The working part of our hand corn sheller is a toothed disc that strips dried maize ears. Measure back from the front of its hub, which rests on a 21 mm shim. The shaft is 16 mm across there, with a 5 mm key, and its 21 mm head clamps the disc at 15.5 mm with about 14 kN. The tooth tips must lie in one plane at 22 mm.

Ears of 35 to 55 mm stand in a sprung trough, 47 mm wide, centred 27 mm to the right of the axis, where the teeth travel down. Bare cobs are swept off lower down and carried up the left side. Room: 90 mm radius, and outside the hub nothing nearer than 7.5 mm to the datum. An ear presses with up to 160 N, 34 mm off the axis; the torque is 5 N m. Damp, dusty, in contact with food. 4,000 a year.

Teeth that rub on maize for years want a hard, cheap material that can be cast to shape, so this is grey iron, sand cast with the teeth as cast. Only the hub is machined: faced, bored 16 mm and broached for the key. A food-grade powder coat covers it, though it will wear off the tips.

There are 84 teeth in five rings, from 26 to 81 mm radius, so the trough crosses every ring, and the outer ones reach far enough to sweep the cobs. They stand 18 to 21 mm apart round each ring. Each has a square base, 6 to 8 mm wide, and tapers at 17° to a blunt tip of about 2 mm, so it draws from the sand and pries between the rows without a sharp edge.

The plate is 4 mm thick in the middle and 4.5 mm outside, where it steps 3 mm forward. The outer teeth therefore stand 9 mm high and the inner ones 6.5 mm. The 30 mm hub leaves 4.4 mm of iron at the keyway's corners.

CAD program (CadQuery, mm):

```python
"""Disc, about the y axis. y runs back, and the front of the hub, from which the brief measures, is at y = 79.5."""

import cadquery as cq

WALL = 4
BLEND = 2.5
HUB_D = 30
BOSS_Y = (19, 78)
SHIM_T = 1.5
SHAFT_END = -21
DISC_BORE = 16
KEY_W = 5
KEY_SEAT = 3
DISC_R, STEP_R, DISC_Y, DISC_STEP = 88, 62, 88, 3
DISC_HUB, DISC_FACE = BOSS_Y[1] + SHIM_T, DISC_Y + DISC_STEP + WALL
TEETH = [(26, 9), (39, 12), (53, 18), (68, 21), (81, 24)]  # radius and count of each ring
TOOTH_W, TOOTH_TIP, TOOTH_TAPER = 8, 101.5, 17


def at_y(y):
    """An upright plane whose normal points to the front."""
    return cq.Workplane("XZ", origin=(0, y, 0))


def turned(*outline):
    """A solid about the shaft, from an outline of (radius, y)."""
    return cq.Workplane("XY").polyline(outline).close().revolve(360, (0, 0, 0), (0, 1, 0))


def keyway_depth(bore):
    return bore / 2 + KEY_W - KEY_SEAT + 0.3


def keyed_bore(bore):
    """A hub's bore with its keyway toward +z."""
    length, depth = TOOTH_TIP - SHAFT_END, keyway_depth(bore)
    keyway = at_y(TOOTH_TIP).center(0, depth / 2).rect(KEY_W, depth).extrude(length)
    return at_y(TOOTH_TIP).circle(bore / 2).extrude(length).union(keyway)


def disc_casting():
    floor, edge = DISC_Y + DISC_STEP, DISC_Y + WALL
    disc = turned((0, floor), (STEP_R - 2, floor), (STEP_R + 2, DISC_Y), (DISC_R - 0.3, DISC_Y), (DISC_R, edge), (DISC_R - 0.3, edge + 0.5),
                  (STEP_R + 3.5, edge + 0.5), (STEP_R - 0.5, DISC_FACE), (0, DISC_FACE))
    hub = turned((0, DISC_HUB), (HUB_D / 2, DISC_HUB), (HUB_D / 2 + 0.5, floor + 1), (0, floor + 1))

    # blend the hub into the floor of the disc
    reach = HUB_D / 2 + 1
    root = cq.selectors.BoxSelector((-reach, floor - 0.5, -reach), (reach, floor + 0.5, reach), boundingbox=True)
    disc = disc.union(hub).edges(root).fillet(2 * BLEND)

    teeth = cq.Workplane("ZX", origin=(0, edge, 0))
    for radius, count in TEETH:
        teeth = teeth.polarArray(radius, 90, 360, count).rect(TOOTH_W, TOOTH_W)
    return disc.union(teeth.extrude(TOOTH_TIP - edge, taper=TOOTH_TAPER))


result = disc_casting().cut(keyed_bore(DISC_BORE))
```
